When a quarter-turn water valve is shut, its stem is pushed outward with about 190 N at 8 bar and 350 N at the 16 bar proof pressure, and must still turn at a touch after years at rest. Taking the floor of the housing's recess as datum, the stem's 11.8 mm collar stands 1 mm away; the recess is 12.2 mm across, the stem's shank is 8.94 mm, and the shank's hole in the floor is bevelled out to 9.9 mm. The part between collar and floor sits in drinking water at up to 75 °C with approved silicone grease, and 100,000 are needed a year.

Low friction after long rest decides the material: PTFE does not swell in hot water and hardly sticks. It cannot be injection moulded, so the washer is turned, drilled and parted from rod.

It fills the 1 mm gap. The 11.8 mm outside matches the collar and leaves 0.2 mm a side in the recess. The 9.2 mm bore clears the shank by 0.13 mm a side.

The bevel in the floor limits the bearing area to π/4 × (11.8² − 9.9²) = 32 mm². That gives about 6 MPa at 8 bar and 11 MPa at proof, against roughly 15 MPa where PTFE yields at room temperature. The margin at proof is modest, and smaller in hot water, but recess and shank leave the material little room to creep into.

CAD program (OpenSCAD, mm):

```openscad
// Thrust washer.

$fn = 96;

COLLAR_D = 11.8;
WASHER_H = 1;
WASHER_BORE = 9.2;

eps = 0.01;

difference() {
    cylinder(h = WASHER_H, d = COLLAR_D);
    translate([0, 0, -eps])
        cylinder(h = WASHER_H + 2 * eps, d = WASHER_BORE);
}
```
